- Covers the filter basket at the rear of a pool robot. Datum: floor, mid-width, mid-length; y forward.
- Front edge meets a fixed shell at y = 0.8, flush with its stepped skin (x/z 142/180, 128/196, 109/216.5, 92/219). The shell's lap lies 3.6 under that skin.
- Rim seat rises from z 140.6 at the tail to 171.6 at the sides. At the tail it closes a recess 80 wide at z 125.
- Two hinge arms: feet at z 202, x ±100, 3.5 mm screws at y -18 and -40. Axis at y 55, z 207; opens 110°.
- Latch foot at z 158.5, 2.9 mm screws at x ±20, y -139.
- Trim with six 6 mm pegs at x/y ±32/-124, ±64/-94.5, ±75.5/-35, screwed from below.
- Outlet collar, radius 39.1 about y 12.
- Must keep the basket down; its grip tops out at z 185.5, y -92.
- Pump suction up to 3.2 kPa; sun, chlorine. 20,000 a year.

Sun and chlorine point to ASA, and a stepped shell with this many fixings at 20,000 a year to injection moulding.

The skin is 3.2 mm, which leaves 0.4 mm over the shell's lap. The steps carry on the neighbour's creases and stiffen the skin against suction. The front edge stops at y = -0.8, a 1.6 mm seam, and the cut-out round the outlet has a radius of 39.5, so only 0.4 mm is open there.

Everything fastens from inside, so no screw shows. Bosses hang down to the hinge feet and the latch, and six wells take the trim's pegs with a screw through each floor. Gussets 1.6 mm thick back the latch's bosses, which are long and get pushed each time the lid shuts. Two ribs end at z 185.9, 0.4 mm above the basket's grip; the shut lid holds the basket down without a clip of its own. Ribs and bosses are drafted to leave the core.

The part in build123d (millimetres):

```python
"""Lid."""

import functools
import math
from build123d import *

SKIN, TRIM_T = 3.2, 2
LID_GAP = 0.8
PANEL_Z = 224
PUMP_Y = 12
COLLAR_R = 38.2
CREASES = {
    "skirt": [(0, -170, 120), (54, -167.5, 121), (101, -155, 144), (128, -130, 158), (140, -89, 163), (143, -45, 165), (143.5, 0, 166), (144, 50, 166), (145, 101, 161), (139, 149, 149), (105, 165, 139), (53, 168.5, 133), (0, 169.5, 132)],
    "first step": [(0, -161.5, 148), (53, -157.5, 152), (95, -148, 162), (123, -125, 173), (138, -86, 180), (141, -45, 181), (142, 0, 180), (142, 50, 180), (141, 99, 178), (132, 139, 174), (99, 160, 168), (51, 167, 166), (0, 168, 166)],
    "first hollow": [(0, -160.5, 151), (52, -156, 155), (92, -146, 165), (116, -123, 177), (127, -85, 184), (129, -44, 187), (130, 0, 187), (130, 50, 186), (130, 98, 185), (125, 137, 181), (96, 159, 179), (50, 166, 179), (0, 167.5, 179)],
    "second step": [(0, -159.5, 154), (51, -154.5, 158), (89, -144.5, 168), (112, -122, 182), (124, -84, 191), (127, -44, 195.5), (128, 0, 196), (128, 50, 195.5), (128, 98, 194.5), (123, 135, 190), (94, 157.5, 190), (49, 164.5, 190), (0, 166.5, 190)],
    "second hollow": [(0, -158, 157), (50, -153, 161), (86, -143, 171), (109, -121, 185), (120, -83, 194), (123, -43, 198.5), (124, 0, 199.5), (124, 50, 199), (124, 97, 198), (119, 133, 195), (91, 155, 194), (48, 163, 194), (0, 165, 194)],
    "shoulder": [(0, -153, 169), (46, -149, 172), (78, -139, 180), (96, -116, 195), (104, -80, 207.5), (108, -42, 214.5), (109, 0, 216.5), (109, 50, 217.5), (109, 95, 218), (104, 130, 219), (80, 150, 220), (42, 159.5, 220), (0, 162, 220)],
    "ridge foot": [(0, -142, 191), (38, -138, 191.5), (62, -126, 195), (77, -104, 202), (86, -74, 212), (91, -39, 217.5), (92, 0, 219), (92, 48, 220), (92, 88, 220), (82, 115, 221), (62, 133, 222), (34, 141, 222), (0, 143, 222)],
    "trim outside": [(0, -138, 202.5), (36, -134, 203.5), (58, -122, 206.5), (71, -101, 212.5), (79, -71, 219), (83, -37, 224.5), (84, 0, 227), (85, 46, 227), (86, 82, 224.5), (75, 108, 224.5), (56, 125, 225), (31, 133, 225), (0, 135, 225)],
    "trim inside": [(0, -117, 212.5), (28, -114, 213), (46, -105, 215), (57, -88, 219.5), (64, -63, 224.5), (68, -33, 228), (71, 0, 229.5), (75, 43, 229.5), (78, 78, 226.5), (67, 102, 226), (48, 116, 226), (26, 123, 226), (0, 125, 226)],
    "panel": [(0, -109, 209), (25, -106, 209.5), (41, -98, 211), (51, -83, 214.5), (58, -60, 219), (62, -31, 222.5), (64, 0, 224), (69, 40, 224), (72, 74, 224), (60, 96, 224), (42, 108, 224), (23, 114, 224), (0, 116, 224)],
}
LID_EDGE = [141, 145, 154, 164, 169, 171, 172, 172, 170, 160, 148, 140, 138]  # height of the lid's rim under each crease point
RECESS_Z, RECESS_W, RECESS_SLOPE, RECESS_Y, TONGUE_Z = 102, 48, 0.7, -153, 125
LID_PEGS = [(32, -124, 208), (64, -94.5, 216), (75.5, -35, 226)]
PEG_L = 12.5
HINGE_X = 100
FOOT_Z = 202
FOOT_SCREWS = (-18, -40)
LATCH_Z = 158.5
LATCH_SCREWS = (20, -139)
KEEPER_X = 20  # two ribs of the lid hold the basket down
BASKET_Y = -92
BASKET_Z = 38.5
BASKET_H = 112
BAIL_H = 35
PILOT, CLEAR = {2.9: 2.3, 3.5: 2.8, 4.2: 3.3}, {2.9: 3.2, 3.5: 3.8, 4.2: 4.5}
SIDES = (-1, 1)


def lean(height, draft):
    return abs(height) * math.tan(math.radians(draft))


def both(points):
    """The points and their mirror images across the middle plane."""
    return [(s * p[0], *p[1:]) for p in points for s in SIDES]


def cone(d, z0, z1, at=(0, 0), draft=0.7):
    """A round boss or hole, d across at z0, that narrows toward z1."""
    base = Plane((*at, z0), z_dir=(0, 0, 1 if z1 > z0 else -1))
    return Solid.make_cone(d / 2, d / 2 - lean(z1 - z0, draft), abs(z1 - z0), base) if draft else Solid.make_cylinder(d / 2, abs(z1 - z0), base)


def bore(d, z0, z1, at=(0, 0)):
    return cone(d, z0, z1, at, 0)


def block(x0, x1, y0, y1, z0, z1):
    return Solid.make_box(abs(x1 - x0), abs(y1 - y0), abs(z1 - z0), Plane((min(x0, x1), min(y0, y1), min(z0, z1))))


def frame(x0, x1, y0, y1, z, r=0):
    """A level rectangle with corners of radius r."""
    x0, x1 = sorted((x0, x1))
    face = Face(Wire.make_polygon([(x0, y0, z), (x1, y0, z), (x1, y1, z), (x0, y1, z)]))
    return (face.fillet_2d(r, face.vertices()) if r else face).outer_wire()


def pad(x0, x1, y0, y1, z0, z1, r=0, draft=0.7):
    """A rib, pad or pocket, of the given outline at z0, that narrows toward z1."""
    e, (x0, x1), (y0, y1) = lean(z1 - z0, draft), sorted((x0, x1)), sorted((y0, y1))
    return Solid.make_loft([frame(x0, x1, y0, y1, z0, r), frame(x0 + e, x1 - e, y0 + e, y1 - e, z1, r and r - e)], ruled=True)


def outline(points):
    """A closed outline in XY. A point is (x, y); [x, y] between two points lies on an arc that joins them."""
    edges, start, through = [], points[0], None
    for p in [*points[1:], points[0]]:
        if isinstance(p, list):
            through = p
            continue
        edges.append(Edge.make_three_point_arc(start, tuple(through), p) if through else Edge.make_line(start, p))
        start, through = p, None
    return Wire(edges)


def prism(points, z0, z1):
    return Solid.extrude(Face(outline(points)).moved(Pos(0, 0, z0)), (0, 0, z1 - z0))


def lengthwise(points, y0, y1):
    """An end profile (x, z), drawn out from y0 to y1."""
    return Plane.XZ.location * prism(points, -y0, -y1)


def cut(*tools):
    add(list(tools), mode=Mode.SUBTRACT, clean=False)


def join(*solids):
    add(list(solids), clean=False)


def loop(points):
    """A smooth closed line through the right half's points and their mirror images."""
    steps = list(range(len(points)))
    right = Edge.make_spline([tuple(p) for p in points], [(points[1][0], 0, 0), (-points[-2][0], 0, 0)], parameters=steps, scale=False)
    left = Edge.make_spline([(-x, y, z) for x, y, z in points[::-1]], [(-points[-2][0], 0, 0), (points[1][0], 0, 0)], parameters=steps, scale=False)
    return Wire([right, left])


def heading(points, j):
    flip = lambda p: Vector(-p[0], p[1], p[2])
    ahead = Vector(*points[j + 1]) if j + 1 < len(points) else flip(points[j - 1])
    return (ahead - (Vector(*points[j - 1]) if j else flip(points[1]))).normalized()


def spread(points, out=0, up=0, level=None):
    """The line moved outward and upward, or laid flat at a level."""
    ways = [heading(points, j).cross(Vector(0, 0, 1)).normalized() for j in range(len(points))]
    return [(x + out * w.X, y + out * w.Y, z + up if level is None else level) for (x, y, z), w in zip(points, ways)]


def top_lines(depth):
    """The creases from the skirt to the outlet, `depth` under the skin. The trim's bed lies below the trim."""
    lines = [spread(points, up=-TRIM_T - 0.2) if "trim" in name else points for name, points in CREASES.items()]
    outlet = [(30 * math.sin(a), PUMP_Y - 30 * math.cos(a), PANEL_Z) for a in map(math.radians, (0, 11, 22, 35, 48, 63, 82, 108, 130, 146, 158, 169, 180))]
    lines = [spread(lines[0], 0.8, level=112), *lines, outlet]
    sunk = []
    for below, line, above in zip(lines, lines[1:], lines[2:]):
        sunk.append([])
        for j, p in enumerate(line):
            p, t = Vector(*p), heading(line, j)
            a, b = (p - Vector(*below[j])).cross(t).normalized(), (Vector(*above[j]) - p).cross(t).normalized()
            sunk[-1].append(tuple(p + (a + b) * (depth / (1 + a.dot(b)))))
    return [spread(lines[0], -depth, level=112 - depth), *sunk, spread(outlet, up=-depth)]


@functools.cache
def top_body(depth=0):
    return Solid.make_loft([loop(line) for line in top_lines(depth)], ruled=True)


def lid_rim():
    return [tuple(Vector(*b) + (Vector(*a) - Vector(*b)) * ((z - b[2]) / (a[2] - b[2]))) for a, b, z in zip(CREASES["skirt"], CREASES["first step"], LID_EDGE)]


def recess(grow, z0=None, y0=-190, y1=RECESS_Y, z1=150):
    """The trough in the tail that holds the lid's tongue and, under it, the fingers."""
    z0 = RECESS_Z - grow if z0 is None else z0
    half = lambda z: RECESS_W / 2 + (z - RECESS_Z) * RECESS_SLOPE + grow * math.hypot(1, RECESS_SLOPE)
    return lengthwise([(-half(z0), z0), (half(z0), z0), (half(z1), z1), (-half(z1), z1)], y0, y1)


def under_lid(up=0):
    """All that lies below the lid's rim and round its tongue."""
    rim = lid_rim()
    lines = [spread(rim, 70, level=60), spread(rim, 70, up), spread(rim, -9, up), spread(CREASES["panel"], level=140)]
    return Solid.make_loft([loop(line) for line in lines], ruled=True).cut(recess(-0.7 - up, TONGUE_Z + up, -260, -140, 165))


def peg_wells(pegs):
    """For each peg of a trim: the boss under the skin, and the well and screw hole in it."""
    bosses = [cone(10.4, z - PEG_L - 2, z + 5, (x, y), -0.7) for x, y, z in both(pegs)]
    holes = [h for x, y, z in both(pegs) for h in (cone(6.4, z - PEG_L, z + 8, (x, y), -0.7), bore(CLEAR[2.9], z - PEG_L - 3, z - PEG_L + 1, (x, y)))]
    return bosses, holes


wells, peg_holes = peg_wells(LID_PEGS)
hanging = [((s * HINGE_X, y), FOOT_Z, 3.5, 9.5) for s in SIDES for y in FOOT_SCREWS] + [(p, LATCH_Z, 2.9, 20) for p in both([LATCH_SCREWS])]
with BuildPart() as room:
    join(top_body(SKIN))
    cut(*wells, *(cone(2 * d + 0.4, z, z + 50, p, -0.6) for p, z, d, _ in hanging))  # screw bosses
    cut(*(pad(x - 0.8, x + 0.8, y - 21, y + 10, LATCH_Z + 0.2, 215, draft=-0.55) for x, y in both([LATCH_SCREWS])))  # gussets back the latch's foot
    cut(*(pad(s * KEEPER_X - 0.9, s * KEEPER_X + 0.9, BASKET_Y - 8, BASKET_Y + 8, BASKET_Z + BASKET_H + BAIL_H + 0.4, 225, draft=-0.55) for s in SIDES))
with BuildPart() as lid:
    join(top_body())
    cut(room.part)
    cut(block(-200, 200, -LID_GAP, 200, 0, 300), bore(2 * COLLAR_R + 2.6, 200, 240, (0, PUMP_Y)))
    cut(under_lid())
    cut(*peg_holes, *(cone(PILOT[d], z - 0.01, z + deep, p, 0.5) for p, z, d, deep in hanging))

result = lid.part
```
